Two fuse handles side by side must always move as one. Design the link between them; we need 50,000 a year.

Measure outward from the joint plane between the handles; both sides are alike. Each handle is glass-filled plastic with a 3.1 mm cross hole. The hole runs through a solid wall from 0.2 to 8.3 mm, then an open chamber, then a second wall from 26.7 to 34.8 mm. Neighbouring devices start at 35 mm.

The link is pushed into the first handle, then the second handle is pressed over it, both by hand or with a small press. After that it must not wander out, although nothing covers its ends.

Worst load: someone pulls one handle with 150 N, and half of that has to cross the joint. Indoor switchboard, 1,600 operations.

A straight pin is enough if it grips in the middle. The middle 16 mm is knurled, with teeth to 3.3 mm, so it bites about 0.1 mm a side into both inner walls. The ends are plain, 3 mm, and slip through the first wall and into the outer ones without force. Gripping at the ends instead would mean driving the knurl through every wall on the way.

The pin is 69.6 mm long and ends level with the outer faces of the handles, 0.2 mm inside the neighbours' limit. Small chamfers lead it into the holes.

Half of 150 N crosses the 0.4 mm gap: 75 / 7.1 = 11 MPa in shear, so strength is no issue. Stainless 304 keeps the exposed ends from rusting without a coating. A header forms the reduced ends from wire with almost no scrap, and the knurl is rolled on.

The part in build123d (millimetres):

```python
"""Tie pin. Its knurled middle bites into both handles; its ends slip into the outer wings."""

from build123d import *

POLE = 35
SIDE = POLE / 2
HANDLE_X = SIDE - 0.2
TIE_D = 3
KNURL_D, KNURL_L = 3.12, 16  # the knurl is drawn at its mean size; its teeth rise to 3.3


def outline(points, mode=Mode.ADD):
    """Adds a polygon to the open sketch; a point's third number rounds its corner."""
    face = Face(Wire.make_polygon([p[:2] for p in points]))
    for u, v, r in (p for p in points if len(p) == 3):
        face = face.fillet_2d(r, [face.vertices().sort_by_distance((u, v))[0]])
    add(face if face.normal_at().Z > 0 else -face, mode=mode)


def tie_profile():
    half = [(KNURL_D / 2, KNURL_L / 2), (TIE_D / 2, KNURL_L / 2 + 0.3), (TIE_D / 2, HANDLE_X + SIDE - 0.3), (TIE_D / 2 - 0.3, HANDLE_X + SIDE), (0, HANDLE_X + SIDE)]
    return [(r, -z) for r, z in half[::-1]] + half


with BuildPart() as pin:
    with BuildSketch(Plane.XZ):
        outline(tie_profile())
    revolve(axis=Axis.Z)

result = pin.part
```
